This link serves in a demonstration hand as the little finger's first and the thumb's middle one, so ten are needed a year. Its two hinge pins, 1.98 mm thick, 12 mm long and knurled to 2.08 mm at one end, lie 15.5 mm apart. From the rear pin: the piece behind has a 7.8 mm wide pocket with its roof 2.7 mm above the pin, ends 2.7 mm ahead of it, and has a cheek, its plane 2.3 mm from the pin, sloping 36° in the finger or 11° in the thumb, where it rounds off at a 7.3 mm radius from 5.1 mm below the pin; the joint must stop at 70° or 45°, and when straight. A return spring 3.3 mm wide, on a bush 3.1 mm long, sits on that pin. The next piece needs the same pocket, and a 36° cheek as far from its own pin. A cord pulling up to 38 N runs over a 3.8 × 2 mm cross peg, 10.3 mm ahead and 5.2 mm below, and a 1.1 mm sensor lead passes through. Its cores rise 4.5 mm behind the front pin to a heater foil, which is formed to a 6 mm radius and glued on the back. A knock can push 10 N backward on the fingertip, 53 mm ahead.

One rear cheek serves both places: at 34° it closes on the finger's 36° cheek after 70°, and its plane meets that of the thumb's 11° cheek after 45°. But the thumb's cheek is flat only to 5.3 mm from the pin. With this link's rear face 5.7 mm ahead of the pin and a 1.5 mm round under it, the rear cheek would begin at 7.6 mm, and the thumb would turn on to about 48°, 3° too far. So the face stands at 4.7 mm, over a 1 mm round, and the cheek begins at 5.8 mm. Along the cheek the two flats then end 0.54 mm apart, which leaves their rounds, of 7.3 and 1 mm, 0.54² / (2 × 8.3) = 0.018 mm to close. About 5 mm from the pin that is 0.2°, so the thumb stops at 45.2°. The slit to the piece behind is 2 mm wide when the joint is straight.

A tongue reaches back into the pocket with 0.25 mm a side. Its two 1.9 mm prongs leave 3.5 mm between them for spring and bush. The cord's 38 N on 2 × 1.6 mm of eye, clear of the countersinks, is about 6 MPa.

The knock is harder. A narrow bridge above the prongs butts on the piece behind: 10 × 53 / 3.2 = 166 N on 5.3 mm², or 31 MPa. The pin holds against it with as much, which puts 166 / (2 × 1.6 × 1.98) = 26 MPa on the eyes. Sintered nylon yields near 45 MPa, so the bridge is the weak point.

The body is 12 mm wide with a round back and 2.1 mm walls beside its own pocket. The peg's window has 0.15 mm of play for glue, and a 1.6 mm hole brings cores up from the lead.

Powder-printed PA12 makes all this in one piece. Eyes are reamed to 2.1 mm to run, and the front seat to 2.0 mm to grip the knurl.

The model, in FreeCAD:

```python
"""Short segment."""

import math
import FreeCAD as App
import Part
from FreeCAD import Vector

PLAY = 0.25
SNUG = 0.15
FINGER_W, NOSE, REAR = 12, 2.7, 4.7  # a joint's slit lies between the nose behind it and the segment's rear face, which stands close, so that its cheek begins by the flat of the thumb's
CROWN, BRIDGE_R, LOBE_EDGE = FINGER_W / 2, 4, 0.9  # the narrow bridge across each slit; the rounding of the lobes
SHORT = 15.5
REAR_CHEEK, CHEEK = 34, 36  # slopes of the rear and front cheeks; a joint stops where its cheeks meet
CHEEK_OFFSET = 2.3  # from a pin to the planes of its cheeks
THROAT_Z, CHIN_Z = -4.2, -2.1
DEPTH = 8.3
CHANNEL_W = 7.8
ROOF = 2.7
PRONG_R, PRONG_T, PRONG_ROOT = 2.5, 1.9, 7.3
PIN_SEAT = 2
PIN_RUN = 2.1
PEG_W = 3.8
PEG_H = 2
PEG_R = 0.8
PEG_X, PEG_Z = 10.3, -5.2
LEAD_HOLE = 1.6
TAP_BACK = 4.5  # the hole for the lead's cores: behind each pin


def outline(corners):
    """A polygon on the XZ plane; a third number rounds that corner."""
    points = [Vector(c[0], 0, c[1]) for c in corners]
    turns = []
    for i, c in enumerate(corners):
        p = points[i]
        if len(c) == 2:
            turns.append((p, None, p))
            continue
        r = c[2]
        u = (points[i - 1] - p).normalize()
        v = (points[(i + 1) % len(points)] - p).normalize()
        half = u.getAngle(v) / 2
        reach = r / math.tan(half)
        middle = p + (u + v).normalize() * (r / math.sin(half) - r)
        turns.append((p + u * reach, middle, p + v * reach))
    edges = []
    for i, (start, middle, end) in enumerate(turns):
        edges.append(Part.LineSegment(turns[i - 1][2], start).toShape())
        if middle is not None:
            edges.append(Part.Arc(start, middle, end).toShape())
    return Part.Face(Part.Wire(edges))


def extrude_both(face, amount):
    """Extrude a face on the XZ plane to both sides."""
    return face.translated(Vector(0, -amount, 0)).extrude(Vector(0, 2 * amount, 0))


def block(xs, ys, zs):
    low, high = Vector(min(xs), min(ys), min(zs)), Vector(max(xs), max(ys), max(zs))
    size = high - low
    return Part.makeBox(size.x, size.y, size.z, low)


def bar(a, b, d, end_d=None):
    """A round bar, cone or hole from a to b."""
    a = Vector(*a)
    way = Vector(*b) - a
    if end_d:
        return Part.makeCone(d / 2, end_d / 2, way.Length, a, way)
    return Part.makeCylinder(d / 2, way.Length, a, way)


def both(width):
    return -width / 2, width / 2


def arch(x, r=CROWN, low=-20):
    """The section of a round back with straight flanks."""
    back = Part.Arc(Vector(x, -r, 0), Vector(x, 0, r), Vector(x, r, 0)).toShape()
    flanks = Part.makePolygon([Vector(x, r, 0), Vector(x, r, low), Vector(x, -r, low), Vector(x, -r, 0)])
    return Part.Face(Part.Wire([back, *flanks.Edges]))


def cheek_x(slope, z):
    """Where a cheek's plane lies at height z, from its pin; a front cheek's slope is negative."""
    return CHEEK_OFFSET / math.cos(math.radians(slope)) - z * math.tan(math.radians(slope))


def rear_corners():
    """A segment's rear face, down to its cheek."""
    z = (cheek_x(REAR_CHEEK, 0) - REAR) / math.tan(math.radians(REAR_CHEEK))
    return [(REAR, CROWN + 1), (REAR, z, 1)]


def front_corners(pin_x, slope):
    """The nose of whatever carries a pin, from the throat up."""
    return [(pin_x + cheek_x(-slope, THROAT_Z), THROAT_Z, 3), (pin_x + NOSE, CHIN_Z, 1.2), (pin_x + NOSE, CROWN + 1)]


def lobe_corners():
    """Two arcs round a lobe from cheek to cheek, as full as the cheeks' stop faces allow."""
    z = -DEPTH
    rear, front = cheek_x(REAR_CHEEK, z), SHORT + cheek_x(-CHEEK, z)
    turns = [math.tan(math.radians(90 - slope) / 2) for slope in (REAR_CHEEK, CHEEK)]
    last = min((front - rear) * turns[1] / sum(turns), DEPTH + THROAT_Z - 0.8)
    return [(rear, z, (front - rear - last - 0.2) / turns[0]), (front, z, last / turns[1])]


def pin_seat(x):
    """The press seat of a hinge pin, with a lead-in at each mouth."""
    tools = [bar((x, -FINGER_W, 0), (x, FINGER_W, 0), PIN_SEAT)]
    for side in (1, -1):
        tools.append(bar((x, side * (FINGER_W / 2 - 0.45), 0), (x, side * (FINGER_W / 2 + 0.65), 0), PIN_SEAT - 0.1, PIN_SEAT + 1))
    return tools


def tongue():
    """A narrow bridge across the slit, which butts on the nose behind it as the joint's opening stop, and two prongs under it."""
    outer = CHANNEL_W / 2 - PLAY
    inner = outer - PRONG_T
    fork = block((0, NOSE), both(2 * outer), both(2 * PRONG_R))
    fork = fork.cut(block((0, NOSE), both(2 * inner), both(2 * PRONG_R)))
    fork = fork.common(arch(0, BRIDGE_R).extrude(Vector(NOSE, 0, 0)))

    part = arch(NOSE, BRIDGE_R, -PRONG_R).extrude(Vector(PRONG_ROOT - NOSE, 0, 0))
    part = part.common(block((0, PRONG_ROOT), both(2 * outer), both(FINGER_W)))
    part = part.cut(block((0, PRONG_ROOT), both(2 * inner), (-CROWN, ROOF)))
    part = part.fuse(fork).removeSplitter()
    for side in (1, -1):
        part = part.fuse(bar((0, side * outer, 0), (0, side * inner, 0), 2 * PRONG_R)).removeSplitter()
        part = part.fuse(block((REAR, PRONG_ROOT), (side * inner, side * (outer + 0.5)), (-PRONG_R, ROOF + 0.3))).removeSplitter()
    part = part.cut(bar((0, -outer, 0), (0, outer, 0), PIN_RUN))
    for y in (outer, -inner):  # lead-ins for the pin
        part = part.cut(bar((0, y - 0.3, 0), (0, y + 0.1, 0), PIN_RUN, PIN_RUN + 0.8))
    return part


def lead_hole(x):
    return bar((x, 0, ROOF - 1), (x, 0, FINGER_W), LEAD_HOLE)


def peg_section(x, z, grow=0):
    xs, zs = both(PEG_W + 2 * grow), both(PEG_H + 2 * grow)
    r = PEG_R + grow
    return outline([
        (x + xs[0], z + zs[0], r),
        (x + xs[1], z + zs[0], r),
        (x + xs[1], z + zs[1], r),
        (x + xs[0], z + zs[1], r),
    ])


profile = outline([*rear_corners(), *lobe_corners(), *front_corners(SHORT, CHEEK)])
part = arch(0).extrude(Vector(SHORT + REAR, 0, 0))
part = part.common(extrude_both(profile, FINGER_W)).Solids[0]

# the rims of both flanks and of the end faces, without the smooth seams across the lobe
rims = [
    e for e in part.Edges
    if e.BoundBox.XLength < SHORT - REAR and max(e.BoundBox.XLength, e.BoundBox.ZLength) > 0.1
]
part = part.makeFillet(LOBE_EDGE, rims)

part = part.cut(block((0, 2 * SHORT), both(CHANNEL_W), (-20, ROOF)))

# The tongue; the peg's window; the lead's hole.
part = part.fuse(tongue()).removeSplitter()
part = part.cut(extrude_both(peg_section(PEG_X, PEG_Z, SNUG), FINGER_W))
part = part.cut(lead_hole(SHORT - TAP_BACK))

for tool in pin_seat(SHORT):
    part = part.cut(tool)

result = part.removeSplitter()
Part.show(result)
```
